We need the visible rear rim of a round robot vacuum, behind the lid of its dust bin. It is fixed, and it takes the hit when 3.3 kg backs into a wall at 0.29 m/s, about 0.14 J.

From the robot's centre at floor level: the outside must continue the side pieces, radius 175 at z 47, 172.9 at z 67 and 168.4 at z 83.6, and it fills the rear between their ends, which are at x -95.4 and 95.4 at the foot and lean 0.4 further out by the top. The deck is 2.5 thick and its top is at z 78.5, with four screw holes at radius 152.5, 9° and 29° each side of straight back; 2.2 x 6.5 thread-forming screws come from below. The lid's underside is at z 83.5 and its edge at radius 158.5. The rim stands at z 47 on the chassis' skirt, whose outside is at radius 174.7 there. Chassis ribs stand inside the rim's lower edge at radius 172, up to z 50. Two infrared receivers look straight back through a pane at z 62.5, glued into a 28 x 14.5 opening with 0.1 to spare all round. Colour must match the painted sides. Volume is 50,000 a year.

Matching painted neighbours on a doubly curved surface means a moulded shell with the same paint, so PC-ABS. The wall is 2.5 mm thick, which puts its inner face at radius 172.5 at the lower edge. Its lower edge stands 0.3 mm proud of the chassis' skirt, so against a flat wall it gives 0.3 mm and then the skirt meets the wall too. An edge that meets only the rim, just above the skirt, pushes it in about 0.4 mm, onto the chassis ribs. Either way the screws don't take the blow alone.

The top folds over a ridge into a 2 mm flange that lies on the deck and runs in under the lid to radius 155. Tabs carry it on to the four screws. Their bosses stop at z 83.1, 0.4 mm below the lid, which leaves 4.6 mm of height for thread; the screws reach 4 mm into it.

The ends stop at about x ±95.2 for a fine seam at the foot, and lean in slightly toward the top. The side pieces lean the other way, so the seam opens from 0.2 mm at the foot to about 1 mm at the top. The pane's opening tapers 1.5° inward, so the pane goes in from outside without a visible ledge. The taper doesn't stop it, though: over the 2.5 mm wall it closes by 0.07 mm a side, less than the 0.1 mm left for glue, so a jig must hold the pane flush until the glue sets.

CAD program (FreeCAD, mm):

```python
"""Rear rim."""

import math
import FreeCAD as App
import Part
from FreeCAD import Vector

RIB_DRAFT = 0.6
WALL = 2.5
THIN = 2
SMALL_PILOT = 1.75
SMALL_BOSS = 4.6
SIDES = (1, -1)  # right, left
SPLIT = 47  # the widest line, where the rim stands on the chassis' skirt
BAND_CURVE = ((175, SPLIT), (172.9, 67), (168.4, 83.6))
RIDGE_R, RIDGE_TOP = 163.5, 84.5
TROUGH = 80.5
DECK_TOP = TROUGH - THIN
FLANGE_R = 155  # inner edge of the flange, under the lid
DOCK_WINDOW = (180, 62.5, 28, 14.5)  # bearing, height, wide, high; looks astern for the dock
PANE_DRAFT = 1.5  # the windows sit in tapered seats
PANEL_TOP = 86
PANEL_LOW = PANEL_TOP - WALL
LID_HALF = 95.5
BAND_SCREW_R = 152.5
RIM_SCREWS = (151, 171)

ORIGIN, X_AXIS, Z_AXIS = Vector(0, 0, 0), Vector(1, 0, 0), Vector(0, 0, 1)


def tan(degrees):
    return math.tan(math.radians(degrees))


def bearing(radius, degrees):
    """The point at that radius and angle from forward."""
    return radius * math.sin(math.radians(degrees)), -radius * math.cos(math.radians(degrees))


def stadium(x0, x1, r, z):
    """Two circles on the x axis, and the tangents between them, at height z."""
    return Part.Wire([
        Part.Arc(Vector(x0, r, z), Vector(x0 - r, 0, z), Vector(x0, -r, z)).toShape(),
        Part.LineSegment(Vector(x0, -r, z), Vector(x1, -r, z)).toShape(),
        Part.Arc(Vector(x1, -r, z), Vector(x1 + r, 0, z), Vector(x1, r, z)).toShape(),
        Part.LineSegment(Vector(x1, r, z), Vector(x0, r, z)).toShape(),
    ])


def post(x, y, d, root, tip):
    """A round boss or core pin: d across at its tip, thicker toward its root."""
    high = tip - root
    return Part.makeCone(d / 2 + high * tan(RIB_DRAFT), d / 2, high, Vector(x, y, root), Z_AXIS)


def pilot(x, y, d, mouth, floor):
    """A cored hole for a thread-forming screw: d across at its mouth."""
    return post(x, y, d - 2 * (floor - mouth) * tan(RIB_DRAFT), mouth, floor)


def arc(curve):
    """An arc through three points of (radius, height)."""
    return Part.Arc(*[Vector(r, 0, z) for r, z in curve]).toShape()


def lines(*points):
    """The straight edges through points of (radius, height)."""
    return Part.makePolygon([Vector(r, 0, z) for r, z in points]).Edges


def inset(curve, by):
    return tuple((r - by, z) for r, z in curve)


def radius_at(curve, z):
    """Where an arc of (radius, height) passes that height."""
    circle = arc(curve).Curve
    return circle.Center.x + math.sqrt(circle.Radius**2 - (z - circle.Center.z) ** 2)


def band_ring():
    """The whole painted ring, from which the rim is cut: wall, ridge, trough and the flange that runs under the lid."""
    inner, (edge_r, edge_z) = inset(BAND_CURVE, WALL), BAND_CURVE[-1]
    ridge = ((edge_r, edge_z), (edge_r - 0.4, edge_z + 0.5), (edge_r - 1.1, RIDGE_TOP - 0.15))
    top = RIDGE_TOP - THIN
    inner_top = (radius_at(inner, top), top)
    outline = [arc(BAND_CURVE), arc(ridge)]
    outline += lines(
        ridge[-1],
        (RIDGE_R + 0.4, RIDGE_TOP),
        (RIDGE_R, RIDGE_TOP - 0.4),
        (RIDGE_R - 0.1, TROUGH),
        (FLANGE_R, TROUGH),
        (FLANGE_R, DECK_TOP),
        (RIDGE_R + 1.4, DECK_TOP),
        (RIDGE_R + 1.5, top),
        inner_top,
    )
    outline.append(arc((inner_top, inner[1], inner[0])))
    outline += lines(inner[0], BAND_CURVE[0])
    return Part.Face(Part.Wire(outline)).revolve(ORIGIN, Z_AXIS, 360)


def window_seat(height, wide, high, reach=1):
    """The tapered opening for a side window, as if it faced forward."""
    skin = radius_at(BAND_CURVE, height)
    x = (wide - high) / 2
    outer, deep = skin + reach + 1, skin - 7
    r = high / 2 + reach * tan(PANE_DRAFT)
    seat = Part.makeLoft([
        stadium(-x, x, r - (outer - deep) * tan(PANE_DRAFT), deep),
        stadium(-x, x, r, outer),
    ], True, True)
    return seat.rotated(ORIGIN, X_AXIS, 90).translated(Vector(0, 0, height))


def band_tab(a):
    tab = Part.Face(stadium(-FLANGE_R - 1, -BAND_SCREW_R, 4, DECK_TOP)).extrude(Vector(0, 0, TROUGH - DECK_TOP))
    return tab.rotated(ORIGIN, Z_AXIS, a + 90)


def band_tabs(bearings):
    """Tabs with a boss each, for a screw that comes up through the deck."""
    return [shape for a in bearings for shape in (band_tab(a), post(*bearing(BAND_SCREW_R, a), SMALL_BOSS, TROUGH, PANEL_LOW - 0.4))]


def band_holes(bearings):
    return [pilot(*bearing(BAND_SCREW_R, a), SMALL_PILOT, DECK_TOP, PANEL_LOW - 0.4) for a in bearings]


bearings = [s * a for a in RIM_SCREWS for s in SIDES]

low, high = SPLIT - 1, RIDGE_TOP + 1
half = LID_HALF - 0.3
half_top = half - (high - low) * tan(RIB_DRAFT)
span = Part.Face(Part.makePolygon([
    Vector(-half, 0, low),
    Vector(half, 0, low),
    Vector(half_top, 0, high),
    Vector(-half_top, 0, high),
    Vector(-half, 0, low),
])).extrude(Vector(0, 200, 0))

rim = band_ring().common(span)
rim = rim.multiFuse(band_tabs(bearings)).removeSplitter()
for hole in band_holes(bearings):
    rim = rim.cut(hole)
rim = rim.cut(window_seat(*DOCK_WINDOW[1:]).rotated(ORIGIN, Z_AXIS, DOCK_WINDOW[0]))

result = rim.removeSplitter()
Part.show(result)
```
